Pupils push toy building beams and ready-made attachments onto this plate, which covers a round base on a robot. 10,000 a year.

Heights are from the base's lower face, z = 0.
- Pin holes, fixed by the toy: 4.8 mm, on an 8 mm grid that straddles the centre; counterbore 6.2 × 0.8 mm; catching edge 7 mm below the top, with free room under it. Fit as many as you can.
- Base: a cup with its rim at z = 16, outer radius 37.3, inner 35.3. Inside, four screw bosses end at z = 11.5, at x, y = ±13, for 2.9 × 9.5 screws.
- Loose in the base, and to be kept there: eight 6 mm magnets, tops at z = 9.2, radius 27, 8.2° either side of the diagonals; a 10 mm disc, top at z = 3.2, in the centre.

Attachments pull with up to 35 N before the base lets go of the robot.

The catching edge sets the depth. With the top at z = 18.5, a block under the plate ends 7 mm down, at z = 11.5. That is also the height of the bosses, so the block rests on them and the pins latch under it.

The grid gives 48 holes within the rim; the four places nearest the screws are given up. Screw heads sink into 6 mm wells down to z = 14.

Solid plastic between the holes would sink as it cools, so the block is cored from below with 3.2 mm holes between the pin holes. It is an ABS injection moulding, with the pin holes formed from the top.

Thin 1.6 mm studs reach down and stop 0.25 mm above the magnets and the disc. They keep these in place without lifting the plate off its bosses. A 35 mm radius spigot centres the plate in the cup, and its edge stays 0.2 mm above the rim for the same reason.

The part in build123d (millimetres):

```python
"""Peg plate."""

import math
from build123d import *

DRAFT = 1
RIB_DRAFT = 0.6
LEAD_IN = 0.4
SKIN = 2
SLOT_H = 10.2
BACK_Z = SLOT_H + SKIN
MAGNET_H = 8
POCKET_FLOOR = 1.2
POCKET_PLAY = 0.25  # over the magnets, so that the cover seats on its bosses
DISC_T = 2
OVER_MAGNET, OVER_DISC = (POCKET_FLOOR + h + POCKET_PLAY for h in (MAGNET_H, DISC_T))
BOSS_XY = 13
RETAINER_T = 1.8
SEAT_Z = BACK_Z + RETAINER_T
SCREW_HOLE_D = 3.2
RECESS_D = 6
MOUNT_R = 37.3
MOUNT_H = 16
PEG_PLATE_TOP, PEG_PLATE_T = 18.5, 3.3
PEG_PITCH, PEG_HOLE_D, PEG_COLLAR_D, PEG_COLLAR_H, PEG_LATCH, PEG_FIELD_R = 8, 4.8, 6.2, 0.8, 7, 31
PEG_PLATE_UNDER = PEG_PLATE_TOP - PEG_LATCH
PEG_SLEEVE_D, PEG_CORE_D, KEEPER_D = 7.4, 3.2, 1.6  # the block round the holes, its coring, and the studs over the magnets


def slope(degrees):
    return math.tan(math.radians(degrees))


def post(d, root, tip, draft=RIB_DRAFT):
    """A drafted round post on z, d across at its tip."""
    with BuildPart() as part:
        with BuildSketch(Plane.XZ):
            Polygon((0, root), (d / 2 + abs(tip - root) * slope(draft), root), (d / 2, tip), (0, tip), align=None)
        revolve()
    return part.part


def turned(*profile):
    """A body of revolution about z from (radius, z) points."""
    with BuildPart() as part:
        with BuildSketch(Plane.XZ):
            Polygon(*profile, align=None)
        revolve()
    return part.part


BOSSES = [(sx * BOSS_XY, sy * BOSS_XY) for sx in (-1, 1) for sy in (-1, 1)]


def peg_holes():
    """The whole grid, but for the four places that the screws take."""
    grid = [(k - 3.5) * PEG_PITCH for k in range(8)]
    return [(x, y) for x in grid for y in grid if math.hypot(x, y) < PEG_FIELD_R and min(math.dist((x, y), p) for p in BOSSES) > PEG_PITCH / 2]


def peg_cores():
    """Where the block is cored from below: amid four holes, and clear of the screws."""
    grid = [(k - 3) * PEG_PITCH for k in range(7)]
    return [(x, y) for x in grid for y in grid if math.hypot(abs(x) + PEG_PITCH / 2, abs(y) + PEG_PITCH / 2) < PEG_FIELD_R
            and min(math.dist((x, y), p) for p in BOSSES) > PEG_PITCH * 0.7]


deck, ledge, step = PEG_PLATE_TOP - PEG_PLATE_T, MOUNT_H + 0.2, PEG_PLATE_TOP - PEG_COLLAR_H
spigot_r, r = MOUNT_R - SKIN - 0.3, PEG_HOLE_D / 2
lean = PEG_LATCH * slope(RIB_DRAFT)
hole = turned((0, PEG_PLATE_UNDER), (r, PEG_PLATE_UNDER), (r + lean, step - 0.2), (r + lean + 0.2, step), (PEG_COLLAR_D / 2, step),
              (PEG_COLLAR_D / 2 + 0.02, PEG_PLATE_TOP), (0, PEG_PLATE_TOP))
with BuildPart() as plate:
    add(turned((0, deck), (spigot_r - LEAD_IN, deck), (spigot_r, ledge), (MOUNT_R, ledge), (MOUNT_R - 0.05, PEG_PLATE_TOP), (0, PEG_PLATE_TOP)))
    fillet(plate.edges().group_by(Axis.Z)[-1], 0.6)
    for columns, rows in ((3, 7), (5, 5), (7, 3)):
        with BuildSketch(Plane.XY.offset(PEG_PLATE_UNDER)):
            RectangleRounded(columns * PEG_PITCH + PEG_SLEEVE_D, rows * PEG_PITCH + PEG_SLEEVE_D, PEG_SLEEVE_D / 2)
        extrude(amount=deck - PEG_PLATE_UNDER, taper=-DRAFT)
    with PolarLocations(0, 4):  # studs between the holes keep the magnets and the centre disc in their pockets
        with Locations((2 * PEG_PITCH, 2.5 * PEG_PITCH), (2.5 * PEG_PITCH, 2 * PEG_PITCH)):
            add(post(KEEPER_D, PEG_PLATE_UNDER, OVER_MAGNET))
    with PolarLocations(PEG_PITCH / 2, 2):
        add(post(KEEPER_D, PEG_PLATE_UNDER, OVER_DISC))
    with Locations(*BOSSES):
        add(post(RECESS_D, PEG_PLATE_TOP, SEAT_Z), mode=Mode.SUBTRACT)
        add(post(SCREW_HOLE_D, SEAT_Z, PEG_PLATE_UNDER), mode=Mode.SUBTRACT)
    with Locations(*peg_holes()):
        add(hole, mode=Mode.SUBTRACT)
    with Locations(*peg_cores()):
        add(post(PEG_CORE_D, PEG_PLATE_UNDER, MOUNT_H), mode=Mode.SUBTRACT)

result = plate.part
```
